Under the rear deck of a driverless truck, a safety scanner looks out backward below the nose, and a horn sits beside it. One part must hold both.

Datum: x from the centre line, z from the floor, in mm.
- The deck's underside is at z = 380, and can be welded to.
- Ballast blocks stand at both sides, with inner faces at x = ±202. They are raised into place after this part is fitted.
- Scanner: 1.15 kg, flat front face, two M6 threads 12 deep at x = ±35, z = 215; its underside is at z = 170.
- Horn: 0.18 kg, two M5 threads at x = −155 and −105, z = 290.
- The nose has a window, x ±92 and z 172 to 258. Hands must not reach through it to the steering gears ahead, at about z = 300 to 350.

Holding 1.3 kg is easy; keeping hands off the gears sets the shape. A bracket just big enough for the scanner would leave the gears open on both sides of it. So I hang a deep plate from the deck, right across the bay, with a cheek running forward from each end.

It is 390 mm wide, which leaves 7 mm to each ballast block, enough to raise the blocks past it. It reaches from the deck at z = 380 down to 80. An edge at 180 would stop a straight reach from the window to the gears, but it would be 8 mm above the window's, at 172, and a hand about 200 mm long could pass under it and bend up to the gears, only 120 mm higher. With the edge at 80, an arm through the window must slope down to pass under it, and the hand bent up from there ends at about 280, short of the gears at 300.

Depth alone would leave a way round the plate's ends, since the ballast blocks reach down only to z = 180: from there the nearest gear is about 165 mm off. So each cheek runs 200 mm forward from the plate, and from z = 80 up to 200, 20 mm past the underside of the block beside it. From a straight arm past the plate's end, the hand has 137 mm to go to the cheek's front edge, 52 mm more to the ring gear and 125 mm up: √(189² + 125²) = 227 mm, more than its 200. The drive unit turns clear of the cheeks by 28 mm.

The deep plate has a price: the scanner's eye sits under its body, at z = 132 to 170 and 60 mm behind the plate, whose ends are 195 mm to either side. The scanner still sees backward and square to both sides, but nothing more than 17° ahead of square (tan 17° = 60 / 195). Its protective fields must be set within that, and the truck must not rely on it for people further forward along its flanks.

Plate and cheeks are 10 mm S235, laser cut. The cheeks are welded to the plate on their inner sides, which keeps the 7 mm to the ballast free, and the plate to the deck along its top edge. Both units screw on from the gear side through clearance holes, 6.6 mm for the scanner and 5.5 mm for the horn. An M6 × 20 screw passes the 10 mm plate and leaves 10 mm in the scanner's 12 mm threads. No folds are needed.

The part in CadQuery (millimetres):

```python
"""Scanner hanger. Also keeps hands that reach through the window in the nose off the steering gears.

Drawn flat: X is the truck's x, Y is its height z from the floor, and the thickness runs along Z, from the face that carries scanner and horn toward the gears. The cheeks run on along Z.
"""

import cadquery as cq

SIDES = (-1, 1)
CLEAR = {3: 3.4, 4: 4.5, 5: 5.5, 6: 6.6, 8: 9, 10: 11, 12: 13.5, 16: 17.5, 20: 22}
DECK_TOP, DECK = 400, 20
DECK_LOW = DECK_TOP - DECK
WALL = 10
BALLAST_X = (202, 436)
SCREEN_LOW = 80  # a hand bent up from under this edge ends short of the gears
CHEEK_TOP, CHEEK_REACH = 200, 200  # past the ballast's underside at 180; forward from the plate
SCANNER_Z = 170
SCANNER_SCREWS = [(-35, 45), (35, 45)]
HORN_AT = (-130, 290)
HORN_EARS = 25

half = BALLAST_X[0] - 7
plate = (
    cq.Workplane("XY")
    .center(0, (SCREEN_LOW + DECK_LOW) / 2)
    .rect(2 * half, DECK_LOW - SCREEN_LOW)
    .extrude(WALL)
)

# cheeks, against a reach round the plate's ends
cheeks = (
    cq.Workplane("XY")
    .pushPoints([(s * (half - WALL / 2), (SCREEN_LOW + CHEEK_TOP) / 2) for s in SIDES])
    .rect(WALL, CHEEK_TOP - SCREEN_LOW)
    .extrude(WALL + CHEEK_REACH)
)
plate = plate.union(cheeks)

scanner_holes = (
    cq.Workplane("XY")
    .pushPoints([(x, SCANNER_Z + z) for x, z in SCANNER_SCREWS])
    .circle(CLEAR[6] / 2)
    .extrude(WALL)
)
horn_holes = (
    cq.Workplane("XY")
    .pushPoints([(HORN_AT[0] + s * HORN_EARS, HORN_AT[1]) for s in SIDES])
    .circle(CLEAR[5] / 2)
    .extrude(WALL)
)

result = plate.cut(scanner_holes).cut(horn_holes)
```
